- A robot joint has a 2 mm gap where its housing turns against the next link. This part closes the gap to dust and splashes (IP54).
- Heights count from the next link's flat face, which is Ø117 or Ø118.
- On that face stands an output flange, Ø107 and 9 mm high, fixed to the link.
- The housing, Ø118 outside, starts at 2 mm. Its bore is Ø111 with a 0.5 mm lead-in, and it is lowered over the flange at assembly.
- Above the flange, the gear begins at 10 mm.
- Motion: up to 350° back and forth at 180°/s.
- Grease inside; welding dust and spatter outside.
- 1,200 a year.

Two jobs meet here: filling a visible gap, and sealing a bore that turns. I do both with one ring of nitrile rubber, which stands the grease. It is pressed in a mould, since the lip can't be cut from sheet.

The ring is glued on the Ø107 flange, so it stays still while the housing turns round it. Its foot reaches out to Ø117 and is 1.6 mm high. That fills the 2 mm gap and leaves 0.4 mm to run free.

Above the foot a wall of about 0.9 mm rises inside the housing and carries the lip. The lip is Ø111.6 in the Ø111 bore, 0.3 mm of press all round, and its free edge points towards the gap, against incoming dirt. Its other side slopes, so the housing slides over it at assembly. The whole ring is 6.5 mm high and ends below the gear.

CAD program (build123d, mm):

```python
"""Large seam ring. The next link's flat face is at z = -76, and z points from it into the housing."""

from math import dist
from types import SimpleNamespace
from build123d import *

SLIP = 0.04
SEAM_GAP = 2
SEAM_PLAY = 0.4
MOULD_R = 0.5
GASKET_GAP = 1
LIP_PRESS = 0.3
GROMMET_T = 1.5


def circle_of(d, count, pcd, start):
    """A circle of screws: thread, number, pitch circle, angle of the first."""
    return SimpleNamespace(d=d, count=count, pcd=pcd, start=start)


def joint(**sizes):
    """A joint module. z runs from the output to the cap, 0 is on the branch, and the branch points along x. The heights follow from the stack."""
    j = SimpleNamespace(**sizes)
    j.seat = j.mouth - SEAM_GAP
    j.tube_z = j.seat + GROMMET_T + 0.5
    j.flange_top = j.seat + j.flange_t
    j.race_top = j.flange_top + j.race_t
    j.cup_mouth = j.race_top + j.cup_length
    j.gear_back = j.cup_mouth + 1
    j.plate_top = j.gear_back + j.plate_t
    j.web_front = j.plate_top + j.plate_t
    j.web_back = j.web_front + j.web_t
    j.front_z = j.gear_back + j.lip
    j.hub_top = j.front_z + j.front[2]
    j.stack_z = j.hub_top + j.winding + j.air
    j.stack_top = j.stack_z + j.stack
    j.rear_z = j.stack_top + j.winding + j.air
    j.motor_top = j.rear_z + j.rear_wall
    j.brake_z = j.motor_top - SPIGOT
    j.brake_top = j.brake_z + j.brake_t
    j.code_z = j.brake_top + SPIGOT + 0.5
    j.shaft_top = j.code_z + CODE_T
    j.step_z = j.shaft_top + 0.5
    j.code_top = j.step_z + CODE_T
    j.tube_top = j.code_top + 2.5
    j.board_z = j.brake_top + EAR_T + j.standoff
    j.cap_z = j.top + GASKET_GAP
    j.cap_top = j.cap_z + j.cap_t + j.bezel_t
    j.nose_z = j.gear_back - j.nose_pilot
    j.cam_z = j.cup_mouth - 1 - j.cam_t
    j.flats_z = j.motor_top + 0.5
    return j


def socket_at(kind, x, y, heading, turn=0):
    """Where the wires leave a plug, seen on the board, and which way."""
    return SimpleNamespace(kind=kind, at=Rot(0, 0, turn) * Pos(x, y) * Rot(0, 0, heading))


EAR_T = 1.5
SPIGOT = 1
CODE_T = 3
CORE_PIN_D = 3
SENSOR_LEAD = 1
LARGE = joint(
    name="Large", d=118, branch_d=117, mouth=-74, top=60, branch=68, line_z=-44, mark=-72,
    bezel_bore=94, bezel_t=2.5, bezel_edge=1.8, cap_d=113, cap_t=1.5, cap_screws=circle_of(3, 4, 106, 45), cap_screw=10,
    bore=111, room=109, rim=99, rim_t=9, web_t=8, branch_room=101, branch_wall=12,  # housing inside
    pilot=78, pilot_t=3, seam_screws=circle_of(4, 10, 98, 18), seam_screw=12, way=7.5, dowel=(4, 10), branch_turn=9,  # seam
    flange_d=107, flange_t=9, boss_d=26, tube=(18, 14), tube_step=17, grommet=(9, 12, 16), cup_screws=circle_of(6, 10, 38, 0), cup_screw=30,  # output
    gear_d=107, race_d=68, race_t=15, cup_d=61, cup_wall=0.7, cup_length=30, cup_boss=(48, 5), ring_t=12, ring_pilot=76,  # size 25 gear
    cam_t=8, nose_pilot=0.5, cam_screws=circle_of(3, 4, 31, 45), cam_screw=16, gear_screws=circle_of(4, 10, 100, 0), gear_screw=25,
    core_screws=circle_of(3, 2, 98, 8), core_screw=16, core_pin=circle_of(CORE_PIN_D, 1, 98, 116),  # hold and clock gear and motor as one cartridge
    plate_t=4, lip=2, front=(40, 52, 7), rear=(25, 37, 7), shaft_bore=20, seal=(24, 4), tail_d=24, code_seat=23, flats=22,  # rotor shaft and bearings
    motor_d=89, stator=(85, 53), rotor=(52, 42), stack=22, winding=4, air=1, rear_wall=9.5, lead_r=38, lead_hole=6,  # motor
    brake_d=66, brake_t=12, brake_pilot=45, ear_r=4, code_d=52, standoff=12, stud=19, hex=5.5, posts=circle_of(3, 3, 74, 90),  # brake and encoders
    board_d=96, board_hole=20, board_flat=41, encoder_at=144, drop_x=47, drop_y=9, lead_drop=44, power=2.2, motor_lead=2,  # board, and wires of 1.5 mm2
    sockets={"shaft power": socket_at("Power socket", -15, 0, 0), "shaft signal": socket_at("Signal socket", 0, 16, 270), "branch power": socket_at("Power socket", 38, -4, 0),
             "branch signal": socket_at("Signal socket", 36, 10, 0), "motor": socket_at("Motor socket", 0, -36.5, 270), "brake": socket_at("Brake socket", 15, -19.5, 270),
             "thermistor": socket_at("Thermistor socket", -15.5, -19.5, 270)},
    rated=140, peak=180,  # 0.125 Nm/A: 1.87 Nm at 15 A, and 2.4 Nm at the drive's 20 A, through a gear of 75 %
)
SMALL = joint(
    name="Small", d=80, branch_d=79, mouth=-50, top=42, branch=50, line_z=None, mark=-90,
    bezel_bore=63, bezel_t=2, bezel_edge=1.2, cap_d=76.6, cap_t=1.2, cap_screws=circle_of(2.5, 3, 71, 60), cap_screw=8,
    bore=74, room=72, rim=66, rim_t=7.5, web_t=5, branch_room=67, branch_wall=8,  # housing inside
    pilot=50, pilot_t=2.5, seam_screws=circle_of(3, 8, 62, 22.5), seam_screw=10, way=6, dowel=(3, 8), branch_turn=0,  # seam
    flange_d=70, flange_t=7, boss_d=15, tube=(12, 8.5), tube_step=11, grommet=(6, 8, 10.5), cup_screws=circle_of(4, 6, 21, 0), cup_screw=20,  # output
    gear_d=70, race_d=44, race_t=10, cup_d=35, cup_wall=0.5, cup_length=20, cup_boss=(29, 3), ring_t=8, ring_pilot=46,  # size 14 gear
    cam_t=5, nose_pilot=0, cam_screws=circle_of(2, 4, 20.5, 45), cam_screw=10, gear_screws=circle_of(3, 8, 60, 0), gear_screw=16,
    core_screws=circle_of(2.5, 2, 62, 10), core_screw=12, core_pin=circle_of(CORE_PIN_D, 1, 62, 100),  # hold and clock gear and motor as one cartridge
    plate_t=3, lip=1.5, front=(25, 37, 7), rear=(17, 26, 5), shaft_bore=13, seal=(16, 3), tail_d=16.5, code_seat=15.5, flats=14.8,  # rotor shaft and bearings
    motor_d=54, stator=(50, 32), rotor=(31, 25), stack=12, winding=2.5, air=0.5, rear_wall=7, lead_r=22, lead_hole=3.5,  # motor
    brake_d=40, brake_t=7, brake_pilot=32, ear_r=2.9, code_d=32, standoff=10, stud=12, hex=4, posts=circle_of(2.5, 3, 48, 90),  # brake and encoders
    board_d=64, board_hole=14, board_flat=26, encoder_at=135, drop_x=30, drop_y=7.7, lead_drop=28.5, power=1.5, motor_lead=1.2,  # board, and wires of 0.5 mm2
    sockets={"shaft power": socket_at("Wrist power socket", -12, -1, 0), "shaft signal": socket_at("Signal socket", 0, 11, 270), "branch power": socket_at("Wrist power socket", 23, -1.4, 0),
             "branch signal": socket_at("Signal socket", 21.5, 12, 0), "motor": socket_at("Wrist motor socket", 0, -23, 270)},
    rated=15, peak=28,  # 0.125 Nm/A: 0.22 Nm at 1.8 A, and 0.4 Nm at the drive's 3.2 A, through a gear of 70 %
)
for size in (LARGE, SMALL):
    size.sockets["encoder"] = socket_at("Encoder socket", size.lead_drop - 5 * SENSOR_LEAD, 0, 0, size.encoder_at)


def chamfered(points):
    """The corners of a half section, (r, z) or (r, z, chamfer), with the chamfers worked in."""
    corners = []
    for before, here, after in zip([points[-1], *points], points, [*points[1:], points[0]]):
        if len(here) == 2:
            corners.append(here)
            continue
        for other in (before, after):
            share = here[2] / dist(here[:2], other[:2])
            corners.append((here[0] + (other[0] - here[0]) * share, here[1] + (other[1] - here[1]) * share))
    return corners


def half_section(points, rounded=(), radius=MOULD_R):
    with BuildSketch(Plane.XZ) as section:
        with BuildLine():
            Polyline(*chamfered(points), close=True)
        make_face()
        for corner in rounded:
            fillet(section.vertices().sort_by_distance(corner)[0], radius)
    return section.sketch


def seam_ring_outline(j):
    """Glued on the output flange. Its foot fills the seam; its lip wipes the housing's bore."""
    bore, wall, tip, foot, top = (j.flange_d + SLIP) / 2, j.flange_d / 2 + 0.9, j.bore / 2 + LIP_PRESS, j.mouth - SEAM_PLAY, j.mouth + 4.5
    return [(bore, j.seat), (j.branch_d / 2, j.seat), (j.branch_d / 2, foot), (wall, foot), (wall, top - 2.5), (wall + 0.3, top - 2.5), (tip - 0.8, top - 3.1), (tip, top - 2.7), (wall, top), (bore, top)]


outline = seam_ring_outline(LARGE)

with BuildPart() as part:
    revolve(half_section(outline), Axis.Z)

result = part.part
```
